We need the floor that carries the power pack of a self-propelled orchard platform. Datum: machine centre, x across, y along.

- Engine and pumps, 125 kg, on four M10 rubber mounts at (±130, ±178). The sump, x -112 to 172 and y ±88, hangs 21 mm below the surface the mounts stand on. A 34 mm tail pipe drops through at (30, 205).
- Cooler, two M10 at (375, ±150). Flow divider, two M10 at (-555, -171) and (-445, -171).
- Two 20 L tanks, each on two M10 at (±140, 552) and (±140, -552).
- Cross walls stand at y ±245 to ±251, reaching x ±679. Guard plates run from (±285, ±252) to (±200, ±599).
- Steered tyres sweep in to x ±250 at y ±503, and x ±532 at y ±389.

It meets stones, mud and oil. 60 a year.

The floor must be wide between the cross walls for cooler and divider, yet narrow beyond them, where the tyres swing in. So I cut one plate as a cross: 1,359 mm wide out to y ±251, then tapering from 602 to 444 mm at its ends, 1,150 mm overall. The tapered edges run some 13 mm outside the guard plates, which leaves a ledge for their weld.

It is 6 mm S355, laser-cut flat. The cross walls and guards welded on top stiffen it, so it needs no folds. One laser program places all the holes, and they need no drilling: twelve of 11 mm for the M10 bolts, and one of 50 mm that leaves the tail pipe 8 mm all round to shake on its rubber mounts.

The sump hangs lower than the plate, so it gets a 310 × 200 mm window with 25 mm corners, 12 mm or more clear on every side. But there it stands 15 mm below the pan's underside, and in an open window stones would strike it first. So a skid runs under the window: 6 mm S355, 290 mm wide, folded to pass 30 mm below the pan and welded to it at y ±150, which is 28 mm short of the mounts' bolts and leaves room for a socket. That leaves the sump 15 mm to shake, and costs 21 mm of ground clearance. The brief doesn't place the oil drain, so the skid's 60 mm hole for it lies under the middle of the sump. Check that against the engine's drawing before the skid is cut, and move the hole if the plug sits elsewhere. After welding the pan is painted with the chassis.

The part in OpenSCAD (millimetres):

```openscad
// Belly pan.

$fn = 96;
eps = 0.1;

WEB = 6;
BAY_Y = 245;
BAY_X = 680;
PAN_Z = 230;
PAN_END = 575;
BAY_LEAN = 6;
FLOOR_Z = PAN_Z + WEB;
GUARD = [[285, BAY_Y + WEB], [200, 600]];
MOUNTS = [for (x = [-130, 130], y = [-178, 178]) [x, y]];
COOLER_X = 375;
COOLER_SCREW_Y = 150;
DIVIDER_AT = [-500, -171];
DIVIDER_SCREW_X = 55;
TANK_Y = 400;
TAIL_PIPE = [30, 205];
TANK_SCREWS = [for (x = [-140, 140]) [x, 152]];
// the sump's middle, and the hole under it for the oil drain
SUMP_X = 30;
DRAIN_D = 60;
// width, folds and ends, gap under the pan, inner radius
SKID_W = 290;
SKID_Y = [100, 150];
SKID_GAP = 30;
SKID_BEND = 12;
SIDES = [-1, 1];

// The corners of an outline's right half, and their mirror images.
function mirrored(half) = concat(
    half,
    [for (i = [len(half) - 1 : -1 : 0]) [-half[i][0], half[i][1], half[i][2]]]
);

function rectangle(x0, x1, y0, y1, radius = 0) =
    [[x0, y0, radius], [x1, y0, radius], [x1, y1, radius], [x0, y1, radius]];

function xy(c) = [c[0], c[1]];
function unit(v) = v / norm(v);

// The points of an outline through corners [x, y, fillet].
function contour(corners) = [
    for (k = [0 : len(corners) - 1])
        let (
            n = len(corners),
            p = xy(corners[k]),
            radius = corners[k][2],
            back = unit(p - xy(corners[(k + n - 1) % n])),
            on = unit(xy(corners[(k + 1) % n]) - p),
            turn = atan2(cross(back, on), back * on),
            side = sign(turn),
            centre = p - back * radius * tan(abs(turn) / 2)
                     + side * radius * [-back[1], back[0]],
            heading = atan2(back[1], back[0]),
            steps = max(2, ceil($fn * abs(turn) / 360))
        )
        each (radius == 0 ? [p] : [
            for (i = [0 : steps])
                let (a = heading + turn * i / steps)
                centre + side * radius * [sin(a), -cos(a)]
        ])
];

function sized(spots, d) = [for (s = spots) [s[0], s[1], d]];

function bay_edge(z) = BAY_X - (z - PAN_Z) * tan(BAY_LEAN);

x0 = GUARD[0][0];
y0 = GUARD[0][1];
x1 = GUARD[1][0];
edge = bay_edge(FLOOR_Z);
corners = mirrored([
    [x1 + 22, -PAN_END, 10], [x0 + 16, -y0, 8], [edge, -y0, 4],
    [edge, y0, 4], [x0 + 16, y0, 8], [x1 + 22, PAN_END, 10]
]);
holes = concat(
    sized(MOUNTS, 11),
    sized([for (s = SIDES) [COOLER_X, s * COOLER_SCREW_Y]], 11),
    sized([for (s = SIDES) [DIVIDER_AT[0] + s * DIVIDER_SCREW_X, DIVIDER_AT[1]]], 11),
    sized([for (t = TANK_SCREWS, s = SIDES) [t[0], s * (TANK_Y + t[1])]], 11),
    sized([TAIL_PIPE], 50)
);

// The skid's section in y and z; its ends are welded to the pan's underside.
fold = SKID_Y[0];
end = SKID_Y[1];
low = SKID_GAP + WEB;
slope = atan2(low, end - fold);
skid = mirrored([
    [fold, -low, SKID_BEND + WEB],
    [end, 0, 0],
    [end - WEB / sin(slope), 0, 0],
    [fold - WEB * tan(slope / 2), -SKID_GAP, SKID_BEND]
]);

module pan() {
    linear_extrude(WEB)
        difference() {
            polygon(contour(corners));
            for (h = holes)
                translate([h[0], h[1]])
                    circle(d = h[2]);
            polygon(contour(rectangle(-125, 185, -100, 100, 25)));
        }
}

module skid_plate() {
    difference() {
        translate([SUMP_X - SKID_W / 2, 0, 0])
            rotate([90, 0, 90])
                linear_extrude(SKID_W)
                    polygon(contour(skid));
        translate([SUMP_X, 0, -low - eps])
            cylinder(d = DRAIN_D, h = WEB + 2 * eps);
    }
}

union() {
    pan();
    skid_plate();
}
```
